- Covers the outer side of a robot's left mast column, lower half, and hides the cables that climb behind the column.
- Datum: the column's centreline at floor level; y rearward, z up.
- It lies on two aluminium ribs of the column, at y = -32 and y = 10. M5 threads in the front rib at z = 303, 783, 1,263, 1,743 and 2,223.
- Cables: a bundle at y = 53 to 75, reaching 17 mm inward from the ribs' face.
- In front of the column the lift's belt clamp runs up and down, from z = 411 upward. Its plate comes within 5.5 mm of the plane of the ribs' face, and its screw heads reach forward to y = -72.7.
- Below, the deck is at z = 220. Above, the next cover starts at z = 2,306.
- An emergency stop box sits on the outside: M4 into the rear rib at z = 1,100 ± 24, and a sealed cable entry at y = -11, z = 1,100.
- People brush past it in narrow aisles, and it should be seen easily.
- One per robot, 50 robots a year.

People touch this cover, so it needs soft edges and enough stiffness not to rattle over two metres. A shallow channel gives both: 1.5 mm sheet, 156 mm wide, with a 13 mm lip bent along each long edge at an inside radius of 3 mm. The rear lip also hides most of the cable bundle, which has 1.5 mm left inside it. The front lip clears the screw heads of the lift's clamp by 3.8 mm. Fingers hooked round that lip could be caught, so the lift must stand still while anyone is within reach; in the aisles the robot's safety scanners see to that. On open floor someone can reach this side without crossing their fields, so there the lift may run only where a fence keeps people out. 5052 bends without cracking and is light; yellow powder makes the mast visible.

At 2,081 mm long it leaves 3 mm to the deck and 2 mm to the cover above. Over that length the drilled holes of column and cover won't agree exactly. So only the middle screw has a round hole, and the other four stand in slots 8.5 mm long.

Two holes let the stop box's screws pass into the column's rib, so the box doesn't hang on the sheet. A 22 mm hole clears its cable entry.

The part in build123d (millimetres):

```python
"""Left lower cover."""

import math
from build123d import *

X = Vector(1, 0, 0)
Y = Vector(0, 1, 0)
SIDES = (1, -1)  # rear and front lip; upper and lower stop box screw


def sin(angle):
    return math.sin(math.radians(angle))


def cos(angle):
    return math.cos(math.radians(angle))


CLEAR = {3: 3.4, 4: 4.5, 5: 5.5, 6: 6.6, 8: 9, 10: 11, 12: 13.5}  # ISO 273, medium
SEAM = 2
COLUMN_RIBS = (-32, 10)
STOP_WAY = (386, -11)
SKIN_T = 1.5
SKIN_R = 3
SKIN_HALF = 78
SKIN_LIP = 13
SKIN_FOOT = 223
SKIN_SEAM = 2305
SKIN_SCREWS = [z + k * 480 for z in (SKIN_FOOT + 80, SKIN_SEAM + 80) for k in range(5)]
SKIN_SLOT = 8.5  # the middle screw locates a cover, and the others stand in slots
STOP_BOX_AT = (-5, 1100)
STOP_BOX_SCREWS = [(COLUMN_RIBS[1], STOP_BOX_AT[1] + k * 24) for k in SIDES]


def circles(diameter, points, mode=Mode.SUBTRACT):
    with Locations(*points):
        Circle(diameter / 2, mode=mode)


def rectangle(x0, x1, y0, y1, radius=0, mode=Mode.ADD):
    with Locations(((x0 + x1) / 2, (y0 + y1) / 2)):
        if radius:
            RectangleRounded(abs(x1 - x0), abs(y1 - y0), radius, mode=mode)
        else:
            Rectangle(abs(x1 - x0), abs(y1 - y0), mode=mode)


def bend(start, end, inside, away, thickness, length, angle=90, radius=None, wider=0):
    """A bend and its flat flange, from the edge start-end on a sheet's inner face. Gives the flange's free edge in the same terms."""
    start, end, radius = Vector(start), Vector(end), radius or thickness
    along, span = (end - start).normalized(), (end - start).length
    plane = Plane(start, away, away.cross(inside))
    with BuildSketch(plane) as curve:
        with BuildLine():
            inner, outer = CenterArc((0, radius), radius, -90, angle), CenterArc((0, radius), radius + thickness, -90, angle)
            Line(inner @ 0, outer @ 0)
            Line(inner @ 1, outer @ 1)
        make_face()
    extrude(curve.sketch, span, along)
    with BuildSketch(Plane(start - along * wider, away, away.cross(inside))) as flat:
        Polygon(inner @ 1, outer @ 1, outer @ 1 + (outer % 1) * length, inner @ 1 + (inner % 1) * length, align=None)
    extrude(flat.sketch, span + 2 * wider, along)
    tip = plane.from_local_coords(inner @ 1 + (inner % 1) * length)
    return tip, tip + along * span, inside * cos(angle) - away * sin(angle), away * cos(angle) + inside * sin(angle)


def column_cover(bottom, top):
    """As on the right column; x = 0 is the cover's face."""
    flat, screws = SKIN_HALF - SKIN_R - SKIN_T, [(COLUMN_RIBS[0], z) for z in SKIN_SCREWS if bottom < z < top]
    with BuildPart() as cover:
        with BuildSketch(Plane.YZ):
            rectangle(-flat, flat, bottom, top)
            circles(CLEAR[5], [screws.pop(len(screws) // 2)])
            with Locations(*screws):
                SlotOverall(SKIN_SLOT, CLEAR[5], rotation=90, mode=Mode.SUBTRACT)
            if bottom < STOP_BOX_AT[1]:
                circles(CLEAR[4], STOP_BOX_SCREWS)
                circles(22, [(STOP_WAY[1], STOP_BOX_AT[1])])  # round the stop box's sealed cable entry
        extrude(amount=-SKIN_T)
        for side in SIDES:
            bend((-SKIN_T, side * flat, bottom), (-SKIN_T, side * flat, top), -X, Y * side, SKIN_T, SKIN_LIP - SKIN_R - SKIN_T, radius=SKIN_R)
    return cover.part


def make_right_lower_cover():
    return column_cover(SKIN_FOOT, SKIN_SEAM - SEAM / 2)


piece = make_right_lower_cover()
about = Plane.YZ

with BuildPart() as other:
    mirror(piece, about)

result = other.part
```
